- End stop inside a ball screw axis, one at each end, 2,000 a year.
- It surrounds a 25 mm screw that turns and mustn't be touched.
- At one end it sits on a round nose, 38 mm across and 5 long, with a 47 mm shoulder behind it. At the other it sits in a round pocket, 47 across and 4 deep. The same piece must hold in both without glue.
- From its seat to the carriage at the end of the stroke is 15 mm; 1 mm of that must stay free.
- What hits it is flat: a carrier with a 38 mm bore, cut away from 13.5 mm below the screw's axis downward, or a nut's flange.
- Load: 3,400 N of steady push, or 12 J from the bare axis at full speed.
- Grease is present; -10 to +60 °C.

Grease rules out natural rubber, so I take nitrile, at 90 Shore A, compression moulded.

A ring round the screw keeps the push near its axis, though the carrier, cut away below, meets only about 70% of it. The bore is 37 mm, so it grips the 38 mm nose by stretching. The foot is 48 mm outside, so it grips the 47 mm pocket by being squeezed. One mould serves both ends.

The length is 14 mm, which leaves the 1 mm asked for. With a 5.5 mm wall the ring is squat and shouldn't fold. Full thrust gives 3,400 / 601 = 5.7 MPa on the shoulder, which bears only between 38 and 47 mm, and 3,400 / (0.7 x 601) = 8.1 MPa where the carrier strikes. With a modulus of about 20 MPa that squeezes the ring by roughly 8.1 / 20 x 14 = 5.7 mm, or 600 N/mm, and the 12 J squeeze it by about √(2 x 12,000 / 600) = 6.3 mm. Metal can meet only after about 9 mm of squeeze. Above the foot the outside tapers to 47 mm, which lets the ring leave the mould, and the edges that are struck are rounded 0.8 mm.

The model, in CadQuery:

```python
"""Buffer."""

import cadquery as cq

BUFFER_D = 48
BUFFER_BORE = 37
BUFFER_L = 14
BUFFER_NOSE = 0.5
BUFFER_POCKET = 4


buffer = (
    cq.Workplane("XZ")
    .polyline([
        (BUFFER_BORE / 2, 0),
        (BUFFER_D / 2, 0),
        (BUFFER_D / 2, BUFFER_POCKET),
        (BUFFER_D / 2 - BUFFER_NOSE, BUFFER_L),
        (BUFFER_BORE / 2, BUFFER_L),
    ])
    .close()
    .revolve(360, (0, 0), (0, 1))
    .faces(">Z")
    .edges()
    .fillet(0.8)
)

result = buffer
```
